A lift in the middle of our tug moves from 140 mm below its datum position to 60 above. Its cover has to close the well at every height, so that no finger gets in.

Datum: the coupling ball's axis; heights are from the ground in the datum position. The lift plate and its arms have their tops at 603. M12 threads are 243 mm ahead and behind, 510 mm to each side. M8 threads at height 570 are in the arms' ends, with 18 mm spigot washers, and at the rear 380 mm to each side.

The well's walls are 638 mm to each side, rim at 550. Its edges are 338 ahead, rim 600, and 281 behind, rim 550.

Fixed below: a shelf under the front edge, top 385; at the rear a cylinder flange, top 403, and plates out to 345 mm each side, top 385. The drive tyres, 400 mm across with their axle 85 behind at height 200, reach from 370 to 620 mm each side. A loose apron will close any notch at the rear.

The ball's collar is 76 mm, and a switch nut of 36 mm across flats sits 82 behind it. The trailer's neck hangs at 645 and tilts 3 degrees. Five a year.

Skirts that never leave the well close it, so their depth follows from the stroke. I fold a shallow box from 4 mm S235, 604 x 1,264 mm, which leaves 6 mm to the side walls.

Sides and rear are 135 mm deep. Fully raised, their edges are at 532, still 18 mm below the rim. Lowered, the side skirts hang 8 mm outside the tyres. The front skirt can't be that deep, as it comes down over the shelf. At 75 mm it stops 7 mm above the shelf when lowered and stays 8 mm inside when raised. The rear skirt is notched to 62 mm over a width of 704, which clears the flange by 2 mm and leaves the rest to the apron.

The sheet's top lies at 607, 38 mm under the neck. At 3 degrees the neck comes down 37 mm over the farthest corner, so thicker sheet would soon touch.

The holes are 78 mm for the collar, 46 for the switch nut, 13.5 for the M12 screws, 18.5 for the spigots and 9 at the rear. The corners are welded shut. Open ones would save the welding, but each leaves out 8 x 8 mm, which with the gaps makes a hole of 14 x 14 mm in front and 17 x 14 behind, and a finger gets in. So the side skirts run the full 604 mm, and the front and rear ones butt against them with a root gap of 0.3 mm. The seams are welded from outside and ground flush, which leaves under 10 mm there. Where the folds meet, an opening of 4 x 4 mm is left for bending, and weld fills it.

The side skirts keep their full length below the short front one too. When the cover is raised, the well's front corners are open to the side from height 550 to 592, and the side skirts leave a slot of only 6 mm there.

CAD program (CadQuery, mm):

```python
"""Bridge cover. Drawn upside down about the ball, as it is folded."""

import cadquery as cq

SIDES = (-1, 1)
CLEAR = {3: 3.2, 4: 4.5, 5: 5.5, 6: 6.6, 8: 9, 10: 11, 12: 13.5, 16: 17.5, 20: 21}  # clearance holes
SHEET = 4
CORNER_GAP = 0.3
BRIDGE_REAR, BRIDGE_FRONT, BRIDGE_HALF, BRIDGE_TOP = -272, 332, 632, 607  # it passes the walls at 6, which takes no finger
BRIDGE_SCREW_Y = 510
SKIRT_SCREW_Y = 380
SKIRT_SCREW_Z = 570
BRIDGE_SKIRT, FRONT_SKIRT = 135, 75  # fully raised, their edges are still 18 and 8 inside the well
SKIRT_NOTCH = (704, 62)  # where the rear skirt comes down over the shelf and the cylinder: width, and the depth that is left
APRON_PLAY = 0.5
LIFT_PLATE = (526, 420)
ARM_W, ARM_PLAY = 40, 0.5
SKIRT_SPIGOT = (18, SHEET + ARM_PLAY)
ARM_X = (LIFT_PLATE[0] - ARM_W) / 2
SEAT_SWITCH_AT = (-82, 0)
SEAT_NUT_HOLE = 46
PIN_COLLAR = 76


def folded(plane, across, deep, t):
    """The section of a sheet with both sides folded up, with inside radius t at its folds; across and deep are inside."""
    half = across / 2 + t
    return (
        cq.Workplane(plane)
        .moveTo(-half, deep + t)
        .lineTo(-half, 2 * t)
        .tangentArcPoint((2 * t, -2 * t))
        .lineTo(half - 2 * t, 0)
        .tangentArcPoint((2 * t, 2 * t))
        .lineTo(half, deep + t)
        .lineTo(half - t, deep + t)
        .lineTo(half - t, 2 * t)
        .tangentArcPoint((-t, -t))
        .lineTo(-half + 2 * t, t)
        .tangentArcPoint((-t, t))
        .lineTo(-half + t, deep + t)
        .close()
    )


def tray(size, deep, t=SHEET):
    """A sheet tray with its floor on z = 0 and four sides folded up on a radius of one thickness; size and deep are inside. Its sides meet, and the corners are welded."""
    box = cq.Workplane("XY")
    for plane, across, along in (("XZ", *size), ("YZ", *size[::-1])):
        sheet = folded(plane, across, deep, t).extrude(along / 2 - t, both=True)
        walls = (
            cq.Workplane(plane)
            .pushPoints([(s * (across + t) / 2, 2 * t + (deep - t) / 2) for s in SIDES])
            .rect(t, deep - t)
            .extrude(along / 2 - CORNER_GAP, both=True)
        )
        box = box.union(sheet).union(walls)
    return box


BRIDGE_X = (BRIDGE_REAR + BRIDGE_FRONT) / 2
BRIDGE_IN = (BRIDGE_FRONT - BRIDGE_REAR - 2 * SHEET, 2 * (BRIDGE_HALF - SHEET))
SPIGOT_HOLE = SKIRT_SPIGOT[0] + APRON_PLAY

cover = tray(BRIDGE_IN, BRIDGE_SKIRT - SHEET).translate((BRIDGE_X, 0, 0))

for x, wide, left in ((BRIDGE_FRONT, 2 * BRIDGE_HALF, FRONT_SKIRT), (BRIDGE_REAR, *SKIRT_NOTCH)):
    cover = cover.cut(
        cq.Workplane("XY", origin=(x, 0, left)).box(3 * SHEET, wide, BRIDGE_SKIRT, centered=(True, True, False))
    )

# the side skirts run the full length, also below the short front one
cover = cover.union(
    cq.Workplane("XY", origin=(BRIDGE_X, 0, 2 * SHEET))
    .pushPoints([(0, s * (BRIDGE_HALF - SHEET / 2)) for s in SIDES])
    .box(BRIDGE_FRONT - BRIDGE_REAR, SHEET, BRIDGE_SKIRT - 2 * SHEET, centered=(True, True, False))
)

floor = cq.Workplane("XY")
cover = (
    cover
    .cut(floor.circle(PIN_COLLAR / 2 + 1).extrude(2 * SHEET, both=True))
    .cut(floor.pushPoints([SEAT_SWITCH_AT]).circle(SEAT_NUT_HOLE / 2).extrude(2 * SHEET, both=True))
    .cut(floor.rarray(2 * ARM_X, 2 * BRIDGE_SCREW_Y, 2, 2).circle(CLEAR[12] / 2).extrude(2 * SHEET, both=True))
)

cover = cover.cut(
    cq.Workplane("YZ", origin=(BRIDGE_REAR, 0, BRIDGE_TOP - SKIRT_SCREW_Z))
    .pushPoints([(s * SKIRT_SCREW_Y, 0) for s in SIDES])
    .circle(CLEAR[8] / 2)
    .extrude(1.5 * SHEET, both=True)
)
cover = cover.cut(
    cq.Workplane("XZ", origin=(0, 0, BRIDGE_TOP - SKIRT_SCREW_Z))
    .pushPoints([(s * ARM_X, 0) for s in SIDES])
    .circle(SPIGOT_HOLE / 2)
    .extrude(1.5 * BRIDGE_HALF, both=True)
)

result = cover
```
